- Holds a rotary speaker selector and a headphone jack behind the plastic front of a receiver, so that the plastic takes no plug force.
- Datum: jack axis x 0, z 0; front face of the steel plate behind, y 0, forward positive.
- Plate: tapped M3 at x 0, z −17 and +45. Its opening, x ±11.5, z −9 to +37, lets the control bodies hang through.
- Jack: M9 bush, 14.7 mm long, to end 0.5 mm proud of the front's face, which is at y 29.8.
- Selector: axis z +23.5, M9 bush 6 mm long, locating pin 2.2 mm across, 8 mm to the right.
- Room: a circuit board's edge at x +13.5.
- Load: 50 N plug push.
- 60,000 a year.

The jack's bush fixes the depth: its seat must lie 29.8 − 14.2 = 15.6 mm in front of the plate. A hat-shaped strip of 1.21 mm galvanised steel bridges that distance, with a leg above and below the two controls and a foot on each leg for its screw.

The face is 26 mm wide, which just clears the circuit board. It has two 9.2 mm holes for the bushes and a 2.6 mm hole that keeps the selector from turning.

The plug pushes 10 mm from the lower leg. Over a 48 mm span, 50 N gives 0.4 N·m, and through the jack's hole that is about 97 N/mm², which mild sheet bears. Legs and feet are 20 mm wide, narrower than the face. The piece is made on a progressive die, feet bent before legs.

The part in CadQuery (millimetres):

```python
"""Control bracket. Carries the speaker selector and the headphone jack.

Here x counts from the receiver's middle, y backward from the front's face and z up from the table.
The brief's datum lies at (-189.5, 29.79, 43), and its y runs the other way.
"""

import math
import cadquery as cq

SHEET_T = 1.21
BEND_R = 1.5
M3_CLEAR = 3.6
TRAY_FRONT = 31
PLATE_Y = TRAY_FRONT - SHEET_T
SELECTOR = (-189.5, 66.5)
PHONES = (-189.5, 43)
BUSH_D = 9
BRACKET_Y, BRACKET_W, BRACKET_Z = 13, 24, (33, 81)
BRACKET_SCREWS = [(PHONES[0], BRACKET_Z[0] - 7), (PHONES[0], BRACKET_Z[1] + 7)]


def dial(centre, radius, angle):
    """The point at so many degrees clockwise from twelve o'clock."""
    return centre[0] + radius * math.sin(math.radians(angle)), centre[1] + radius * math.cos(math.radians(angle))


t, r, x, (low, high) = SHEET_T, BEND_R + SHEET_T, PHONES[0], BRACKET_Z
middle = (low + high) / 2
tip = high - t + 12.5

# The upper half of the bent strip, drawn from the side
strip = (
    cq.Workplane("YZ", origin=(x, 0, 0))
    .moveTo(BRACKET_Y, middle)
    .lineTo(BRACKET_Y, high - r)
    .tangentArcPoint((BRACKET_Y + r, high), relative=False)
    .lineTo(PLATE_Y - r, high)
    .tangentArcPoint((PLATE_Y - t, high + BEND_R), relative=False)
    .lineTo(PLATE_Y - t, tip)
    .lineTo(PLATE_Y, tip)
    .lineTo(PLATE_Y, high + BEND_R)
    .tangentArcPoint((PLATE_Y - r, high - t), relative=False)
    .lineTo(BRACKET_Y + r, high - t)
    .tangentArcPoint((BRACKET_Y + t, high - r), relative=False)
    .lineTo(BRACKET_Y + t, middle)
    .close()
    .extrude((BRACKET_W - 4) / 2, both=True)
    .edges("|Y").edges(">Z").fillet(2)
    .mirror("XY", (0, 0, middle), union=True)
)

plate = (
    cq.Workplane("XZ", origin=(x, BRACKET_Y + t, middle))
    .rect(BRACKET_W + 2, high - low - 2 * r)
    .extrude(t)
)

bracket = (
    plate.union(strip)
    .copyWorkplane(cq.Workplane("XZ", origin=(0, BRACKET_Y, 0)))
    .pushPoints([PHONES, SELECTOR]).hole(BUSH_D + 0.2)
    .pushPoints([dial(SELECTOR, 8, 90)]).hole(2.6)
    .pushPoints(BRACKET_SCREWS).hole(M3_CLEAR)
)

result = bracket
```
